- Stands on the end of a linear axis bed. At one end it carries the motor, at the other the lead screw's bearing. One design serves both, and a rotary drive too.
- Datum: the bed's underside, at mid width.
- Bed end: 8 mm thick, M4 threads at x ±16, z 4.
- Screw axis: z 35.
- Motor: 42 mm square, pilot 22 mm across and 2 mm high, M3 threads on a 31 mm square.
- Bearing: 608, 22 x 7 mm.
- Saddle: 40 mm wide, z 21 to 56. It may run flat against the bracket; the next stage passes at z 56.
- A flat home switch with 3 mm range, on one M3 screw, senses the saddle's side. Some also hold a cable clip or drip tray.
- Stop load: 0.28 N·m on a 4 mm lead gives 440 N at most, friction ignored, at about z 38.
- 1,950 a year.

One bracket for both ends means one part at 1,950 a year instead of two. It is milled from 6061-T6, with outline and bore in one set-up, then black anodised.

- **Bore:** 22.03 mm wide and 7.5 mm deep. It centres the motor's pilot, or takes the 608 bearing in retaining compound against a shoulder with a 19 mm hole.
- **Motor screws:** the heads sink 3.2 mm into the face toward the saddle, so the saddle meets a flat face.
- **Width:** 44 mm puts the home switch 2 mm from the saddle's side, inside its 3 mm range. Both sides have an M3 thread, for switch or cable clip.
- **Height:** 55 mm stays 1 mm under the next stage.
- **Thickness:** 10 mm. At the section through the two bed screws, 440 N x 34 mm / 583 mm³ = 26 MPa, far below the alloy's yield of about 275 MPa.

The model, in FreeCAD:

```python
"""End bracket. Takes the motor's pilot at one end of an axis, and a 608 bearing at the other."""

import FreeCAD as App
import Part
from FreeCAD import Vector

BED_T = 8
BRACKET_T = 10
SCREW_Z = 35
AXIS_H = 56
MOTOR_W = 42
MOTOR_HOLES = 15.5
BEARING_SEAT, BEARING_STEP, SEAT_DEEP = 22.03, 19, 7.5  # 608, in retaining compound
END_HOLES = 16
FORE = Vector(0, -1, 0)
AFT = Vector(0, 1, 0)
PITCH = {3: 0.5, 4: 0.7, 5: 0.8, 6: 1, 8: 1.25}
CLEAR = {3: 3.4, 4: 4.5, 5: 5.5}


def four(a, b):
    return [(i * a, j * b) for i in (-1, 1) for j in (-1, 1)]


def upright(y, points, out=FORE):
    """Places on an upright face, each with the direction out of it."""
    return [(Vector(x, y, z), out) for x, z in points]


def drill(body, spots, d, depth):
    for point, out in spots:
        body = body.cut(Part.makeCylinder(d / 2, depth, point, -out))
    return body


def tap(body, spots, m, depth):
    """A blind thread, with its core hole three pitches deeper."""
    body = drill(body, spots, m, depth)
    return drill(body, spots, m - PITCH[m], depth + 3 * PITCH[m])


def counterbore(body, spots, m, depth, head):
    body = drill(body, spots, CLEAR[m], depth)
    return drill(body, spots, 2 * m, head)


def end_holes(y, out):
    return upright(y, [(x, BED_T / 2) for x in (-END_HOLES, END_HOLES)], out)


def motor_holes(y):
    return upright(y, [(x, SCREW_Z + z) for x, z in four(MOTOR_HOLES, MOTOR_HOLES)])


def side_holes():
    """On an end bracket, for the home switch and a tie mount."""
    return [(Vector(s * (MOTOR_W / 2 + 1), BRACKET_T / 2, SCREW_Z), Vector(s, 0, 0)) for s in (1, -1)]


p = Part.makeBox(MOTOR_W + 2, BRACKET_T, AXIS_H - 1, Vector(-(MOTOR_W + 2) / 2, 0, 0))
p = p.makeFillet(2, [e for e in p.Edges if e.BoundBox.YLength > BRACKET_T / 2])
bore = upright(BRACKET_T, [(0, SCREW_Z)], AFT)
p = drill(p, bore, BEARING_SEAT, SEAT_DEEP)
p = drill(p, bore, BEARING_STEP, BRACKET_T)
p = counterbore(p, motor_holes(0), 3, BRACKET_T, 3.2)
p = drill(p, end_holes(0, FORE), CLEAR[4], BRACKET_T)
p = tap(p, side_holes(), 3, 6)

result = p
Part.show(result)
```
